- Carries return helium from a valve block over to the top of a buffer tank.
- Datum: the mouth of the block's socket, which faces straight up.
- The tank's socket also faces up. Its mouth is 53 mm along, 89 mm across and 40.7 mm higher.
- Both sockets are 12.1 mm in bore and 10 mm deep, one in brass and one in steel. The joints must hold helium for years.
- The cabinet's cover is 129 mm above the datum. A braided hose, 16 mm thick and fitted later, crosses between the two sockets with its underside 93 mm above the datum.
- Block and tank are already in place when the pipe goes in.
- Flow: 1.4 l/s at 8 bar, at less than 25 m/s. Worst pressure: 26 bar.
- 300 a year.

Because both sockets face up and are already in place, the pipe is a plain arch that drops into them from above. Copper bends easily and brazes to brass and to steel.

The tube is 12 × 1.2 mm. Its 9.6 mm bore gives about 19 m/s, and at 26 bar the wall sees only 10 MPa (2.6 × 9.6 / 2.4).

The higher socket sets the height. Above its mouth I want 10 mm of straight tube for the torch, and then a bend of 30 mm radius. That puts the level run's axis 81 mm above the datum, and its top 6 mm below the hose and 42 mm below the cover.

Seen from above, the run goes straight from one socket to the other, 104 mm at a slant. Both bends then lie in one plane, so the bender never has to turn the tube between them, and the blank is only about 220 mm long.

CAD program (build123d, mm):

```python
"""Check valve pipe. The origin is the tube's end in the block's socket, 10 mm below the datum at its mouth; z points up."""

import math
from build123d import *

PX, NX, PY, NY, UP, DOWN = (Vector(v) for v in ((1, 0, 0), (-1, 0, 0), (0, 1, 0), (0, -1, 0), (0, 0, 1), (0, 0, -1)))
LOW_TUBE = (12, 1.2, 30, 10)  # return side
BOSS_OUT = 16
GAS_BOSS = (20, 16)
BUFFER = Vector(-10, 135)
VESSEL_D, VESSEL_T, VESSEL_Z, VESSEL_L = 110, 4, 119, 200
VESSEL_HEAD = (VESSEL_D, VESSEL_T, 15, 30)
VESSEL_HIGH = VESSEL_Z + VESSEL_L + VESSEL_HEAD[3]
OVER_Z = 405
RETURN_Y = 46
BLOCK_X, BLOCK_Z, BLOCK = -185, 264, (140, 30, 60)
SOLENOID_PORT = 58
FILL_PORT = 77
OUTLET_PORT = 122


def at(point, way=UP):
    """A place whose z points along way; on a wall its y points up."""
    across = UP.cross(Vector(way))
    return Plane(point, across if across.length > 1e-6 else PX, way).location


def spot(place, x=0, y=0, z=0):
    return (place * Pos(x, y, z)).position


def sag(radius, d):
    """How far the rim of a hole d lies under the pole of a crown."""
    return radius - math.sqrt(radius ** 2 - (d / 2) ** 2)


def on_crown(centre):
    return at(centre + UP * (VESSEL_HIGH - sag(VESSEL_D, GAS_BOSS[1])))


def in_boss(place, tube):
    """Where a tube bottoms in a boss."""
    return spot(place, z=BOSS_OUT - tube[3])


VALVE_BLOCK = Pos(BLOCK_X, RETURN_Y, BLOCK_Z)
FILL_X, GAUGE_X, OUTLET_X = (BLOCK_X + x for x in (FILL_PORT, SOLENOID_PORT, OUTLET_PORT))
CHECK_RUN = [spot(VALVE_BLOCK, OUTLET_PORT, 0, BLOCK[2] - LOW_TUBE[3]), (OUTLET_X, RETURN_Y, OVER_Z), BUFFER + UP * OVER_Z, in_boss(on_crown(BUFFER), LOW_TUBE)]
route = CHECK_RUN
tube = LOW_TUBE

d, wall, radius = tube[:3]
corners = [Vector(p) - Vector(route[0]) for p in route]
with BuildPart() as piece:
    with BuildLine() as centre:
        FilletPolyline(*corners, radius=radius) if len(corners) > 2 else Line(*corners)
    with BuildSketch(Plane(at(corners[0], corners[1]))):
        Circle(d / 2)
        Circle(d / 2 - wall, mode=Mode.SUBTRACT)
    sweep(path=centre.wire())

result = piece.part
```
